Design the plate that presses the upper yoke of a choke together and lets a hoist pick the unit up. One goes in front and one behind; we want a single part number, turned half round for the rear.

From the centre of the yoke's face, which is 250 mm wide and 50 mm high:
- three M10 bolts, 12.5 kN each, at x = -100, 0 and 100, in insulating tubes of 13 mm outside diameter;
- a coil former ends 25.5 mm below centre;
- a terminal block sits at x = 50, with an M3 screw on the centre line that reaches 2.5 mm into the plate, and a 4 mm peg, 2.5 mm long, 9.5 mm above it.

A hook of 12 x 28 mm section enters from the front, beyond the yoke's right end, and pulls up with 400 N. Make 4,000 a year.

A flat plate does all of this, so I cut it by laser from 3 mm S235, drill and tap the M3 hole, and zinc plate it. Three millimetres keeps both screw and peg short of the yoke.

The plate covers the yoke's 250 x 50 mm and runs on 25 mm at one end as the lifting ear. Turned round, the second plate puts its ear at the opposite corner, so the unit hangs balanced from two hooks.

The ear's slot is 15 x 35 mm, upright, centred 136 mm from the middle. Its near edge clears the yoke's end by 3.5 mm, so the hook can pass right through. Above the slot 7.5 mm of metal remains. As a simple beam over 15 mm, it sees 400 x 15 / 4 = 1,500 Nmm on 28 mm³, or 53 MPa.

Bolt holes are 13.5 mm for the tubes, and the peg's hole is 4.3 mm.

The model, in build123d:

```python
"""Top clamp."""

from build123d import *

LIMB = 50  # width of a limb, height of a yoke
PITCH = 100
CORE_L = 2 * PITCH + LIMB
LIMB_X = (-PITCH, 0, PITCH)
PLATE_T = 3
EAR, EAR_SLOT_W, EAR_SLOT_L = 25, 15, 35
EAR_SLOT_X = CORE_L / 2 + 11
BOLT_HOLE = 13.5
TERMINAL_X = 50
FIXING_D = 3
PEG_Y = 9.5
PEG_HOLE = 4.3

with BuildPart() as clamp:
    with BuildSketch():
        with Locations((EAR / 2, 0)):
            Rectangle(CORE_L + EAR, LIMB)
        with Locations([(x, 0) for x in LIMB_X]):
            Circle(BOLT_HOLE / 2, mode=Mode.SUBTRACT)
        with Locations((EAR_SLOT_X, 0)):  # lifting ear
            SlotOverall(EAR_SLOT_L, EAR_SLOT_W, rotation=90, mode=Mode.SUBTRACT)
        with Locations((TERMINAL_X, 0)):  # M3 for the terminal block
            Circle(FIXING_D / 2, mode=Mode.SUBTRACT)
        with Locations((TERMINAL_X, PEG_Y)):
            Circle(PEG_HOLE / 2, mode=Mode.SUBTRACT)
    extrude(amount=PLATE_T)

result = clamp.part
```
